Two 16 mm mirror motors must be held over a laser's field lens, each turned for setting, then gripped against 0.007 N·m. From the lens axis on the bed (x right, y back), the 6 mm beam arrives from behind through a tube at x −12, height 18, whose combiner, a slanted glass plate, shifts it 0.9 to the left, and whose 19.96 mm spigot enters 8 mm; the X motor stands at x −13.3, y 0, its lower end 31.5 up and its 12 mm wide mirror reaching 18.5 below; the Y motor lies along y at x 0, height 18, ending at y −16.5, its 12.5 mm wide mirror reaching 26.5 further back. M4 bed screws are at (−38, −29), (18.5, −30) and (−36, 9), and the lens ring's M3 screws at x ±20, y ±14 round a 42 mm collar 3.5 high; the housing's wall, at y 27, has M3 screws at x −39 and 15, heights 7 and 29; 1,000 a year.

Beam, both mirrors and lens have to line up, so one block carries all four. It is milled from 6061-T6 and anodised.

The body is 68 × 48 × 33 mm. A half-round seat 14 mm long stands on top for the X motor, and another lies in front for the Y motor. Both are open at the motor's axis, so a separate clamp half can grip the motor, or release it for turning.

The 16 mm bores run on past the motors as room for the mirrors. The X bore ends 10 mm above the bed, 3 mm below its mirror. From below, a 36 mm cavity, 26.5 mm high, gives the Y mirror room and lets the beam out to the lens. Its mouth widens to 43 mm for the ring's collar.

The beam enters by a 10 mm hole behind a 20 H7 seat. An M3 set screw from above holds the spigot.

CAD program (OpenSCAD, mm):

```openscad
// Scanner block. The X motor stands in a half seat on top, the Y motor lies in one in front; the mirrors meet over the lens.
// The lens axis stands at x 10, y 71 here; z counts from the bed's top.

$fn = 96;
eps = 0.01;

// the way a face looks, as the rotation that turns z to it
UP = [0, 0, 0];
DOWN = [180, 0, 0];
FRONT = [90, 0, 0];
REAR = [-90, 0, 0];
LEFT = [0, -90, 0];

SIDES = [1, -1];
PITCH = [[1.6, 0.35], [2, 0.4], [2.5, 0.45], [3, 0.5], [4, 0.7], [5, 0.8]];  // ISO 261 coarse
LEAD_IN = 0.3;
BEAM_X = -2;
BEAM_H = 18;
LENS_X = 10;
LENS_Y = 71;
X_MOTOR_X = BEAM_X - 1.3;  // the combiner shifts the beam by 0.9, and the mirror's face lies before its axis
TUBE_SPIGOT = [20, 10];
TUBE_BORE = 10;
RING_ROOM = [43, 4];
RING_SCREWS = [for (a = SIDES, b = SIDES) [a * 20, b * 14]];
SCAN_Y = [15, 100];
SCAN_WALL = 2;
SCAN_SCREWS = [for (a = SIDES, b = SIDES) [BEAM_X + a * 27, BEAM_H + b * 11]];  // x, z on the rear wall
MOUNT_W = 68;  // scanner block
MOUNT_Y = [50, SCAN_Y[1] - SCAN_WALL];
MOUNT_H = 33;
MOUNT_FEET = [[-28, 42], [28.5, 41], [-26, 80]];
CAVITY_D = 36;
CAVITY_H = 26.5;
CLAMP_W = 30;
CLAMP_L = 14;
CLAMP_PITCH = 23;
SPIGOT_SET_Y = 93.5;
SPIGOT_SEAT = TUBE_SPIGOT[1] - SCAN_WALL + 0.3;
X_SEAT_Z = 10;  // the X motor's seat goes down past its mirror
GALVO_D = 16;

function level(points, z, about = [0, 0]) =
    [for (p = points) [about[0] + p[0], about[1] + p[1], z]];

module block(x0, x1, y0, y1, z0, z1) {
    translate([x0, y0, z0])
        cube([x1 - x0, y1 - y0, z1 - z0]);
}

// Holes at points on a face that looks along face.
module drill(points, face, d, depth) {
    for (p = points)
        translate(p) rotate(face) translate([0, 0, -depth])
            cylinder(d = d, h = depth + eps);
}

// H7 seats with a lead-in.
module bore(points, face, d, depth) {
    drill(points, face, d, depth);
    for (p = points)
        translate(p) rotate(face) translate([0, 0, -LEAD_IN - eps])
            cylinder(r1 = d / 2 - eps, r2 = d / 2 + LEAD_IN + eps, h = LEAD_IN + 2 * eps);
}

// Blind threads; the tap drill goes two pitches further.
module tap(points, face, d, depth) {
    pitch = lookup(d, PITCH);
    drill(points, face, d, depth);
    drill(points, face, d - pitch, depth + 2 * pitch);
}

y0 = MOUNT_Y[0];
y1 = MOUNT_Y[1];

difference() {
    union() {
        block(-MOUNT_W / 2, MOUNT_W / 2, y0, y1, 0, MOUNT_H);
        block(-MOUNT_W / 2, MOUNT_W / 2, y0 - CLAMP_L, y1, 0, BEAM_H);
        block(X_MOTOR_X, X_MOTOR_X + GALVO_D, LENS_Y - CLAMP_W / 2, LENS_Y + CLAMP_W / 2, 0, MOUNT_H + CLAMP_L);
    }
    drill([[LENS_X, LENS_Y, 0]], DOWN, CAVITY_D, CAVITY_H);
    drill([[LENS_X, LENS_Y, 0]], DOWN, RING_ROOM[0], RING_ROOM[1]);
    drill([[X_MOTOR_X, LENS_Y, MOUNT_H + CLAMP_L]], UP, GALVO_D, MOUNT_H + CLAMP_L - X_SEAT_Z);
    drill([[LENS_X, y0 - CLAMP_L, BEAM_H]], FRONT, GALVO_D, LENS_Y - y0 + CLAMP_L);
    drill([[BEAM_X, y1, BEAM_H]], REAR, TUBE_BORE, y1 - LENS_Y);
    bore([[BEAM_X, y1, BEAM_H]], REAR, TUBE_SPIGOT[0], SPIGOT_SEAT);
    drill([[BEAM_X, SPIGOT_SET_Y, MOUNT_H]], UP, 3, MOUNT_H - BEAM_H);
    tap([for (s = SIDES) [X_MOTOR_X, LENS_Y + s * CLAMP_PITCH / 2, MOUNT_H + CLAMP_L / 2]], LEFT, 3, 6.5);
    tap([for (s = SIDES) [LENS_X + s * CLAMP_PITCH / 2, y0 - CLAMP_L / 2, BEAM_H]], UP, 3, 6.5);
    tap(level(RING_SCREWS, 0, [LENS_X, LENS_Y]), DOWN, 3, 7);
    tap(level(MOUNT_FEET, 0), DOWN, 4, 9.5);
    tap([for (p = SCAN_SCREWS) [p[0], y1, p[1]]], REAR, 3, 7);
}
```
